- Gives a robot vacuum's drive wheel its grip on wood, tile and carpet, and on the edge of a 12 mm door sill.
- Datum: the wheel's middle plane on its axis.
- Wheel: ABS rim 70 mm across in the middle, tapering by 1.5° to both sides, 15 mm wide. It has twelve lugs in the middle plane, each 1.4 mm high, 8 long round the rim and 3 wide.
- The axle runs 40 mm above the floor.
- A fixed housing surrounds the upper half at 41.2 mm radius.
- Load: 22 N downward and 1.1 N m of torque, in both directions.
- It must not creep round the rim or come off sideways, and must not mark floors.
- Two on each robot, 300,000 a year.

A stretched-on ring could walk off the rim, so the tyre is injection moulded over the finished wheel. TPE flows round the lugs. At peak each lug passes 1,100 / 35.7 / 12 = 2.6 N on a flank of 1.4 × 3 mm, about 0.6 MPa.

The outside is 80 mm across, as the axle height asks, which leaves 1.2 mm to the housing and 5 mm of rubber over the rim. Two rows of 24 grooves, 2.1 mm deep and about 3.8 mm wide, make blocks whose edges catch a sill. The rows are offset by half a pitch, so one row has a block down where the other has a groove, and the wheel runs more evenly.

The mould parts between the rows, so each half draws its own grooves sideways. The outer edges are rounded to 1.2 mm.

The model, in CadQuery:

```python
"""Tyre. Moulded over the wheel. Its axis is z, which points away from the robot's middle; the wheel's middle plane lies at z = -8.5."""

from math import radians, tan
import cadquery as cq

DRAFT = 0.7
WHEEL_D, TYRE_W, RIM_D, TREADS, RIM_LUG = 80, 15, 70, 24, (1.4, 8, 3)  # the lugs key the tyre: high, long, wide
TRACK = 241
ARM_X = 129


def lean(z0, z1, draft=DRAFT):
    return abs(z1 - z0) * tan(radians(draft))


TYRE_Z = TRACK / 2 - ARM_X  # the wheel's middle plane, from the program's origin


r, half = WHEEL_D / 2, TYRE_W / 2
edge = r - lean(0, half)
bore = RIM_D / 2 - lean(0, half, 1.5)

tyre = (
    cq.Workplane("XZ")
    .polyline([
        (bore, TYRE_Z - half),
        (edge, TYRE_Z - half),
        (r, TYRE_Z),
        (edge, TYRE_Z + half),
        (bore, TYRE_Z + half),
        (RIM_D / 2, TYRE_Z),
    ])
    .close()
    .revolve(360, (0, 0, 0), (0, 1, 0))
    .faces("<Z or >Z")
    .edges(cq.selectors.RadiusNthSelector(-1))
    .fillet(1.2)
)

# the lugs that lock the tyre on, round it and across it
high, long, wide = RIM_LUG
lugs = (
    cq.Workplane("XY", origin=(0, 0, TYRE_Z))
    .polarArray(RIM_D / 2 + (high - 1) / 2, 0, 360, 12)
    .box(high + 1, long, wide)
)

# two staggered rows of blocks
grooves = (
    cq.Workplane("XY", origin=(0, 0, TYRE_Z - half - 1))
    .polarArray(r + (1 - 2.1) / 2, 90 / TREADS, 360, TREADS)
    .rect(1 + 2.1, 2 * 1.9)
    .extrude(half + 1, taper=DRAFT)
)
outer_grooves = grooves.mirror("XY", (0, 0, TYRE_Z)).rotate((0, 0, 0), (0, 0, 1), 180 / TREADS)

result = tyre.cut(lugs).cut(grooves).cut(outer_grooves)
```
